Under the foam of a training chair's seat lies a stiff board. It carries the user across the frame and takes the cushion's screws. Positions are in mm, from the middle and from the cushion's front edge.

- The user puts 1,350 N on it while getting in.
- It rests on a 3 mm steel pan over two frame plates, 320 apart.
- The foam is 100 wide at the front, 300 at 56, then 424 wide to the rear at 211. It is glued on, and may overhang.
- Fixed covers have rims 214 from the middle. Hard parts keep 25 away from them.
- 4.8 mm tapping screws enter up to 11 deep from below: ±138 at 101 and 176; 0 at 31; ±40 and ±120 at 74.
- The edge shows, and is wiped with disinfectant. 200 a year.

The board works as a beam. Spread over the 320 mm span, 1,350 N bends it with 54 N m. Plywood 12 mm thick and 155 mm deep behind the nose has a modulus of 3,720 mm³, so it sees 14.5 MPa. Plywood bears that well, holds tapping screws, and takes glue for the foam. The 11 mm of screw also stays inside it.

The outline follows the foam, with one main change: the sides stop at 189 mm instead of 212 mm. That keeps 25 mm to the covers' rims, and only soft foam reaches further. The corners have a 25 mm radius.

A router cuts the outline and drills nine 3.4 mm pilot holes in one clamping, with the underside up, so the holes stay true to the edge. They go right through, and the foam closes them above. The visible edge is lacquered against wet wiping.

The model, in OpenSCAD:

```openscad
// Seat board. y = 914 is the cushion's front edge, and y runs to the rear; z = 0 is the board's underside.

$fn = 96;

THIN_PLY = 12;  // thin cushion board; this one lies on steel
PILOT_WOOD = 3.4;  // for 4.8 tapping screws
FINGER_X = 189;  // what passes the covers' rims is no wider, which leaves 25 for a finger, or runs closer than 8
WELL_APRON_Y = 988;
WELL_APRON_X = [-120, -40, 40, 120];
PAN_SCREWS = [for (x = [-138, 138], y = [1015, 1090]) [x, y], [0, 945]];
SEAT = [
    [-50, 914], [50, 914], [150, 970], [FINGER_X, 970],
    [FINGER_X, 1125], [-FINGER_X, 1125], [-FINGER_X, 970], [-150, 970]
];
CORNER_R = 25;
eps = 0.01;

// A polygon with its outer and inner corners rounded.
module outline(corners, r) {
    offset(r = r) offset(delta = -r)
        offset(r = -r) offset(delta = r)
            polygon(corners);
}

// Holes that go through the board from its underside.
module bore(d, places, depth) {
    for (p = places)
        translate([p[0], p[1], -eps])
            cylinder(d = d, h = depth + 2 * eps);
}

well_apron_screws = [for (x = WELL_APRON_X) [x, WELL_APRON_Y]];
screws = concat(PAN_SCREWS, well_apron_screws);
thickness = THIN_PLY;

difference() {
    linear_extrude(height = thickness)
        outline(SEAT, CORNER_R);
    bore(PILOT_WOOD, screws, thickness);
}
```
